This is the hub of a toy quadcopter; everything else hangs on it. Datum: the guard shell's flat rim, which rests on the hub, at the craft's centre; +y is the nose, sizes in mm.

- Four 3 mm square carbon tubes on the diagonals, axes at +2.5, inner ends 4.5 from the centre. Each brings 8 N upward from radius 75.
- Circuit board, 28 square, 0.8 thick, square to the tubes, underside at +7.7: 1.6 holes on a 22 square, 1.8 notches in two opposite edges, 8.5 toward the front left tube. A pad 1 thick when squeezed supports its centre. Soldered pins reach 1.5 below it at radius 10.3, over each tube.
- Shell bosses, 3 across, bored 1.1, ending at radius 26 right and left (+8.3), 34 nose (+15.5), 26 tail (+19.5). They share 20 N sideways.
- Battery holder below, top at -1: 1.6 holes at (±15.56, 0), 1.4 pegs at (±13.6, 3).
- Two 1.2 battery leads, held near (0, -20).
- Screws throughout: thread-forming, 1.4 x 4, heads 2.7 across.
- Clockwise propellers, front left and rear right, have a pip beneath; a pip under the hub marks each of their places.

Dry indoor use; 100,000 a year.

The tubes set the shape. Each brings 8 x 70.5 = 564 N mm to its inner end, so I join the four sockets in one cross and let their roofs rise from 5.2 to 6.4 mm above the rim toward the middle. That gives about 12 MPa, which ABS carries easily.

It is injection moulded, with a slide for each socket. The sockets are 17.5 mm deep and narrow from 3.06 to 2.98 mm: the tube slides in, grips near the floor and is glued, with shallow channels for the glue.

A 1 mm plate carries the shell's rim. Ribs 0.9 mm thick at the top box the sockets together and tie in four hollow posts, whose 0.7 mm deep cups centre the shell's bosses; the screws go up inside. Two of the board's four bosses also take the holder's screws from below. Pins fit the board's notches, a 10 mm table carries the pad, and keyholes with 1.05 mm throats snap over the leads.

CAD program (CadQuery, mm):

```python
"""Frame. Its x axis runs along the front right tube and its y axis along the front left one, 45 degrees from the craft's; the shell's rim, the brief's datum, is at z = 21.5."""

from math import cos, radians, sin, sqrt, tan
import cadquery as cq

ARM_ANGLES = (45, 135, 225, 315)  # front right, front left, rear left, rear right
ROD_Z = 24
DRAFT = 1
RIM_Z = 21.5  # the flat lower edge
MOUNTS = [(26, 29.8), (34, 37), (26, 29.8), (26, 41)]  # radius and z of the shell's screws: right, nose (ahead of the battery holder's latch), left, tail
PILOT_D, CLEAR_D, BOSS_D, HEAD_ROOM_D, LEAD_IN = 1.1, 1.6, 3.2, 3.1, 0.3
ROD_W = 3
ROD_FROM = 4.5
SOCKET_W, SOCKET_OPEN, SOCKET_MOUTH = 2.98, 3.06, 0.5  # a sliding fit that narrows to its floor, where its corners press lightly on the rod's solid ones
GLUE_W, GLUE_GAP, SLIDE_DRAFT = 1.6, 0.05, 0.5  # a channel for the glue relieves each thin wall
PIP_D = 1.6
PIP_H = 0.35
PLATE_T, PLATE_W, PAD_W, PAD_REACH, PAD_CORNER, SPUR_W = 1, 33, 14, 28.2, 3, 6.2
PLATE_Z = RIM_Z - PLATE_T
VENT_R, VENT_D = 11, 4.5
WEB_T, BOX_TOP, TIE_TOP = 0.9, 26.5, 25  # ribs: a square box from socket to socket, and a tie to each post
BLOCK_W, BLOCK_TOP, BLOCK_CROWN, BLOCK_MOUTH = 5.5, 26.7, 27.9, 22  # the rod sockets; their roofs rise to the table, where the bending is greatest
POST_D, POST_FLOOR, POST_CUP = 5, 1, 0.7
TABLE_D, TABLE_BORE, TABLE_T, BREATHER_W = 10, 6.8, 2, 2  # carries the board's damping pad; the sockets vent into its hollow
CLIP_THROAT, CLIP_MOUTH, CLIP_X, CLIP_Y, CLIP_W = 1.05, 1.9, 3.6, -20.5, 4  # two keyholes for the board's lead; in the craft's x and y
BOARD_W = 28
BOARD_T = 0.8
BOARD_Z = 29.2
BOARD_HOLES = 22
BOARD_TOP = BOARD_Z + BOARD_T
KEY_PINS = [(BOARD_W / 2, 8.5), (-BOARD_W / 2, 8.5)]
KEY_PIN_D = 1.6
FOAM_GAP = 1
EAR_X = BOARD_HOLES / sqrt(2)
PEG_D, PEG_X, PEG_Y = 1.4, 13.6, 3
POWER_WIRE = 1.2


def slope(angle):
    return tan(radians(angle))


def polar(r, angle, z=0):
    return (r * cos(radians(angle)), r * sin(radians(angle)), z)


def turned(body, angle):
    return body.rotate((0, 0, 0), (0, 0, 1), angle)


def cone(r1, r2, height, base):
    """An upright cone, from its lower radius to its upper one."""
    return cq.Workplane(obj=cq.Solid.makeCone(r1, r2, height, cq.Vector(*base)))


def mounts():
    """Where the shell's bosses meet the frame's posts."""
    return [polar(r, 90 * k - ARM_ANGLES[0], z) for k, (r, z) in enumerate(MOUNTS)]


def rod_socket(stop, mouth):
    """A square socket along x: four corners that grip near its floor, four glue channels that deepen toward the mouth, and a lead-in."""
    floor = cq.Workplane("YZ", origin=(stop, 0, ROD_Z))
    socket = (
        floor.rect(SOCKET_W, SOCKET_W)
        .workplane(offset=mouth - SOCKET_MOUTH - stop)
        .rect(SOCKET_OPEN, SOCKET_OPEN)
        .workplane(offset=SOCKET_MOUTH)
        .rect(ROD_W + 0.45, ROD_W + 0.45)
        .loft(ruled=True)
    )
    channel = (
        cq.Workplane("YZ", origin=(stop, 0, ROD_Z))
        .rect(ROD_W + 2 * GLUE_GAP, GLUE_W)
        .workplane(offset=mouth - stop)
        .rect(ROD_W + 2 * (GLUE_GAP + (mouth - stop) * slope(SLIDE_DRAFT)), GLUE_W)
        .loft()
    )
    for turn in (0, 90):
        socket = socket.union(channel.rotate((0, 0, ROD_Z), (1, 0, ROD_Z), turn))
    return socket


def boss_pilot():
    """The hole through a boss that takes a screw from each end: two drafted pins meet in its middle."""
    r, flare = PILOT_D / 2, (BOARD_Z - PLATE_Z) / 4 * slope(DRAFT * 0.7)
    return (
        cq.Workplane("XZ")
        .polyline([(0, PLATE_Z), (r + LEAD_IN, PLATE_Z), (r + flare, PLATE_Z + LEAD_IN), (r - flare, (PLATE_Z + BOARD_Z) / 2), (r + flare, BOARD_Z - LEAD_IN), (r + LEAD_IN, BOARD_Z), (0, BOARD_Z)])
        .close()
        .revolve(360, (0, 0, 0), (0, 1, 0))
    )


def frame_block():
    sections = []
    for x, top, lean in ((BLOCK_W / 2, BLOCK_CROWN, 0), (BLOCK_MOUTH + 0.1, BLOCK_TOP, -DRAFT)):
        plane = cq.Plane(origin=(x, 0, RIM_Z), xDir=(0, 1, 0), normal=polar(1, 0, -slope(lean)))
        high = top - RIM_Z
        foot = BLOCK_W / 2 + 0.1
        roof = foot - high * slope(DRAFT)
        points = [(-foot, 0), (foot, 0), (roof, high), (-roof, high)]
        sections.append(cq.Wire.makePolygon([plane.toWorldCoords(p) for p in points], close=True))
    return cq.Workplane(obj=cq.Solid.makeLoft(sections))


def frame_socket():
    length = ROD_FROM - TABLE_BORE / 2 + 0.5
    breather = cq.Workplane(origin=(ROD_FROM - length / 2, 0, ROD_Z)).box(length, BREATHER_W, BREATHER_W)
    return rod_socket(ROD_FROM, BLOCK_MOUTH + 0.1).union(breather)


# Plate: four pads for the shell's rim, four spurs for its screws; drawn in the craft's x and y, then turned
base = cq.Workplane(origin=(0, 0, PLATE_Z))
frame = base.rect(PLATE_W, PLATE_W).extrude(PLATE_T)
pad = cq.Workplane(origin=(0, 0, PLATE_Z)).rect(2 * PAD_REACH, PAD_W).extrude(PLATE_T).edges("|Z").fillet(PAD_CORNER)
for angle in ARM_ANGLES[:2]:
    frame = frame.union(turned(pad, angle))
for k, (r, _) in enumerate(MOUNTS):
    spur = cq.Workplane(origin=(r / 2, 0, PLATE_Z)).slot2D(r + SPUR_W, SPUR_W).extrude(PLATE_T)
    frame = frame.union(turned(spur, 90 * k))
clip = cq.Workplane(origin=(0, CLIP_Y, PLATE_Z)).rect(2 * CLIP_X + 3, CLIP_W).extrude(PLATE_T).edges("|Z").fillet(0.3)
frame = frame.union(clip)
for side in (-1, 1):
    vent = cq.Workplane(origin=(side * VENT_R, 0, PLATE_Z)).circle(VENT_D / 2).extrude(PLATE_T)
    wire = cq.Workplane(origin=(side * CLIP_X, CLIP_Y, PLATE_Z)).circle(POWER_WIRE / 2).extrude(PLATE_T)
    edge = [(0, CLIP_THROAT / 2), (side * POWER_WIRE / 2, CLIP_THROAT / 2), (side * 1.6, CLIP_MOUTH / 2)]
    throat = (
        cq.Workplane(origin=(side * CLIP_X, CLIP_Y, PLATE_Z))
        .polyline([(x, -y) for x, y in edge] + edge[::-1])
        .close()
        .extrude(PLATE_T)
    )
    peg = cq.Workplane(origin=(side * PEG_X, PEG_Y, PLATE_Z)).circle(PEG_D / 2 + 0.1).extrude(PLATE_T)
    frame = frame.cut(vent).cut(wire).cut(throat).cut(peg)
frame = turned(frame, -ARM_ANGLES[0])
for y in (PAD_REACH - 3, 3 - PAD_REACH):
    frame = frame.union(cone(PIP_D / 2 - PIP_H, PIP_D / 2, PIP_H, (0, y, PLATE_Z - PIP_H)))

# Ribs, which share each arm's bending with the other three
high = BOX_TOP - RIM_Z
spread = 2 * high * slope(DRAFT)
for angle in ARM_ANGLES:
    rib = (
        cq.Workplane(origin=(EAR_X, 0, RIM_Z))
        .rect(WEB_T + spread, 2 * (EAR_X - BLOCK_W / 2) + spread)
        .extrude(high, taper=DRAFT)
    )
    frame = frame.union(turned(rib, angle))
high = TIE_TOP - RIM_Z
spread = 2 * high * slope(DRAFT)
for k, (r, _) in enumerate(MOUNTS):
    tie = (
        cq.Workplane(origin=((EAR_X + r) / 2, 0, RIM_Z))
        .rect(r - EAR_X + spread, WEB_T + spread)
        .extrude(high, taper=DRAFT)
    )
    frame = frame.union(turned(tie, 90 * k - ARM_ANGLES[0]))

# Rod sockets, and the table for the damping pad where they cross
block = frame_block()
for k in range(4):
    frame = frame.union(turned(block, 90 * k))
high = BOARD_Z - FOAM_GAP - PLATE_Z
frame = frame.union(cone(TABLE_D / 2 + 0.1, TABLE_D / 2, high, (0, 0, PLATE_Z)))
frame = frame.cut(cone(TABLE_BORE / 2 + 0.1, TABLE_BORE / 2, high - TABLE_T, (0, 0, PLATE_Z)))
socket = frame_socket()
for k in range(4):
    frame = frame.cut(turned(socket, 90 * k))

# Hollow posts, cupped for the shell's bosses
for x, y, z in mounts():
    seat, top = z - POST_FLOOR, z + POST_CUP
    flare = (seat - PLATE_Z) * slope(DRAFT)
    frame = (
        frame.union(cone(POST_D / 2 + flare, POST_D / 2, top - PLATE_Z, (x, y, PLATE_Z)))
        .cut(cone(HEAD_ROOM_D / 2 + flare, HEAD_ROOM_D / 2, seat - PLATE_Z, (x, y, PLATE_Z)))
        .cut(cq.Workplane(origin=(x, y, PLATE_Z)).circle(CLEAR_D / 2).extrude(top - PLATE_Z))
        .cut(cone(BOSS_D / 2, BOSS_D / 2 + 0.25, POST_CUP, (x, y, z)))
    )

# Bosses for the board from above and the battery holder from below
pilot = boss_pilot()
for x in (-BOARD_HOLES / 2, BOARD_HOLES / 2):
    for y in (-BOARD_HOLES / 2, BOARD_HOLES / 2):
        high = BOARD_Z - PLATE_Z
        frame = frame.union(cone(BOSS_D / 2 + high * slope(DRAFT), BOSS_D / 2, high, (x, y, PLATE_Z)))
        frame = frame.cut(pilot.translate((x, y, 0)))

# Pins that locate the board
for x, y in KEY_PINS:
    high = BOARD_TOP - RIM_Z
    frame = frame.union(cone(KEY_PIN_D / 2 + high * slope(DRAFT), KEY_PIN_D / 2, high, (x, y, RIM_Z)))
    frame = frame.union(cone(KEY_PIN_D / 2, KEY_PIN_D / 2 - LEAD_IN, 1, (x, y, BOARD_TOP)))

result = frame
```
